A power lamp shines through a slanted four-sided window on a robot hand's back. This part fills the window.

- Datum: the flat, upright cover face behind the window, with x across and z up.
- A metal frame is bonded to that face, 1.52 mm thick. Its outer corners (x/z) are 15.8/47, 23.1/47, 31.2/37.7 and 21.1/37.7 mm. Its bars are 1.4 mm wide, and the opening's corners are rounded by 0.4 mm.
- The lamp is a 3 mm LED in a hole at 22/41.3, with its nose 0.1 mm behind the face.
- With the lamp off, the hole should not show. With it on, the light must be visible.
- The part must not stand out past the frame.
- 60 a year, for dry rooms.

Dark acrylic lets the LED show when lit and hides its hole when it is off. The piece is flat with straight sides, so it is laser-cut from sheet.

It is 1 mm thick and lies on the cover's face, behind the front of the 1.52 mm frame. The frame's edge therefore stands 0.5 mm proud and takes the scratches.

The outline follows the opening with a gap of 0.1 mm all round and the same 0.4 mm corners. That lets it drop in after the frame is bonded, and the frame places it while its own glue sets. The lamp's nose stays behind the face, so the back is plain, without a recess.

The part in CadQuery (millimetres):

```python
"""Lens. Drawn lying flat: x is the brief's x, and y is the brief's z. Its back, on the cover's face, is z = 0, and +z points out of the window."""

import cadquery as cq

DECK = 37.5
TOP = 47
WAIST_RIGHT = 31
POD_FOOT = 21
STEP_TOP = 22.5
DIAMOND = [(15.8, TOP), (STEP_TOP + 0.6, TOP), (WAIST_RIGHT + 0.2, DECK + 0.2), (POD_FOOT + 0.1, DECK + 0.2)]
DIAMOND_WEB = 1.4
LENS_T = 1


lens = (
    cq.Workplane("XY")
    .polyline(DIAMOND[::-1])
    .close()
    .offset2D(-(DIAMOND_WEB + 0.1), "intersection")
    .extrude(LENS_T)
    .edges("|Z")
    .fillet(0.4)
)

result = lens
```
